This part closes the front of a wooden toy car and should make it look like a racer.

It lies on the sloping edges of two side walls. From a datum midway between the walls' tabs, with x up the slope:

- tabs 11 mm long, 2.5 mm thick and 2.5 mm high stand at 21.5 mm on either side
- the walls end 10 mm ahead of the datum
- the solar panel starts 11 mm behind it
- the front wheels can drift in to 32 mm from the centre line
- the deck below ends 15 mm ahead

A finger may press anywhere on its edge with 10 N. Children fit it by hand with glue. We need 50,000 a year, and the shape changes every season.

The shape is the part most likely to be restyled, so it is laser cut from 2.5 mm plywood and needs no tool.

The front edge is one arc, 14.5 mm ahead of the datum at the middle. The plate widens to 60 mm at the rear, 2 mm inside each wheel. It ends 9.5 mm behind the datum, which leaves 1.5 mm to the panel.

Three rounded vents, 20, 14 and 8 mm long, shorten toward the front like a racer's air intake. They leave 5.5 mm of wood at the front edge. If that strip alone carried 10 N across the 43 mm between the walls, it would see 108 N mm, or about 19 MPa. Thin three-ply bears some 40 MPa along its face grain but only about 10 MPa across it, so the plate must be cut with its face grain running from wall to wall.

Two slots take the walls' tabs. They are 0.08 mm short for grip, and about 4 mm of wood remains ahead of them and outside them.

The part in FreeCAD (millimetres):

```python
"""Nose plate."""

import FreeCAD as App
import Part
from FreeCAD import Vector

PLY, PLY_SCATTER = 2.5, 0.1  # sheets are gauged; one that is further off gets programs for its own thickness
SLOT_W = PLY + PLY_SCATTER  # takes the thickest sheet; glue fills the rest
TIGHT = 0.08  # a slot is this much shorter than its tab, and grips while the glue sets, whatever the sheet
WALL_Y = 21.5
NOSE_TAB = 11
NOSE_FRONT = -14.5
NOSE_SHOULDER, NOSE_REAR = (-7.5, 26.5), (9.5, 30)
NOSE_NOTCH = [(NOSE_REAR[0], 13.5), (7, 11), (5.5, 0)]
VENT_X, VENT_PITCH, VENT_W, VENT_CORNER = -1, 3.5, 2, 0.8
VENT_L = (20, 14, 8)


def slot(plate, length, y):
    """Cuts the slot for a tab of that length."""
    length -= TIGHT
    return plate.cut(Part.makeBox(length, SLOT_W, PLY, Vector(-length / 2, y - SLOT_W / 2, 0)))


half = [NOSE_SHOULDER, NOSE_REAR, *NOSE_NOTCH]
points = half + [(x, -y) for x, y in reversed(half[:-1])]
sides = Part.makePolygon([Vector(x, y, 0) for x, y in points])
front = Part.Arc(
    Vector(NOSE_SHOULDER[0], -NOSE_SHOULDER[1], 0),
    Vector(NOSE_FRONT, 0, 0),
    Vector(NOSE_SHOULDER[0], NOSE_SHOULDER[1], 0),
).toShape()
nose = Part.Face(Part.Wire(sides.Edges + [front])).extrude(Vector(0, 0, PLY))

for y in (-WALL_Y, WALL_Y):
    nose = slot(nose, NOSE_TAB, y)

for k, length in enumerate(VENT_L):
    x = VENT_X - k * VENT_PITCH
    vent = Part.makeBox(VENT_W, length, PLY, Vector(x - VENT_W / 2, -length / 2, 0))
    corners = [e for e in vent.Edges if e.BoundBox.ZLength > PLY / 2]
    nose = nose.cut(vent.makeFillet(VENT_CORNER, corners))

result = nose
Part.show(result)
```
